In a hand-driven alignment stage, a coil spring keeps each moving plate pressed against its micrometer. This part is the spring's fixed end.

- It stands on a flat aluminium plate, 10 mm thick or more, which can be tapped.
- The spring's axis is level, 20 mm above that plate. The spring is 6.5 mm outside, 65 mm long when free, and has 0.75 N/mm.
- The moving plate holds the other end in a pocket 10 mm deep.
- At mid-travel the spring must push with 15 N. The moving plate travels up to 6 mm either way, and this part's face should stand 15 mm from it at mid-travel.
- The spring must not buckle or rub in the open.
- Clean, dry room; fixing screws must be reached from above.
- Three on each machine, 120 a year.

For 15 N the spring is compressed by 20 mm, to 45 mm. The far pocket takes 10 mm and the gap 15 mm, so 20 mm must lie in this block. That also keeps the slender spring straight: only 15 mm of it is free at mid-travel, and 21 mm at most.

The block is milled from 6061 plate, 25 x 25 mm and 26 mm high. The pocket is a 7 mm blind hole, 20 mm deep, which leaves a 5 mm floor for the spring to push on. There are 2.5 mm of metal above it.

Two M3 x 30 screws pass down beside the pocket, 16 mm apart, and reach 7.5 mm into the plate. Their heads are sunk 3.5 mm. Closer together, the counterbores would soon cut into the pocket; here about 1.9 mm remains. At 20 N the screws are hardly loaded.

The model, in FreeCAD:

```python
"""Spring block."""

import FreeCAD as App
import Part
from FreeCAD import Vector

BACK = Vector(0, 1, 0)
CLEARANCE = 3.4
COUNTERBORE = 6.5
RETURN_POCKET = 7
RETURN_HEIGHT = 20
RETURN_DEEP = 20

abutment = Part.makeBox(25, 25, 26, Vector(-12.5, 0, 0))
abutment = abutment.makeFillet(2, [e for e in abutment.Edges if e.BoundBox.ZLength > 1])

pocket = Part.makeCylinder(RETURN_POCKET / 2, RETURN_DEEP, Vector(0, 0, RETURN_HEIGHT), BACK)
abutment = abutment.cut(pocket)

# Clearance holes, with their counterbores
sink = 3.5
for x in (-8, 8):
    hole = Part.makeCylinder(CLEARANCE / 2, 28, Vector(x, 12.5, -1))
    head = Part.makeCylinder(COUNTERBORE / 2, sink + 1, Vector(x, 12.5, 26 - sink))
    abutment = abutment.cut(hole.fuse(head))

result = abutment
Part.show(result)
```
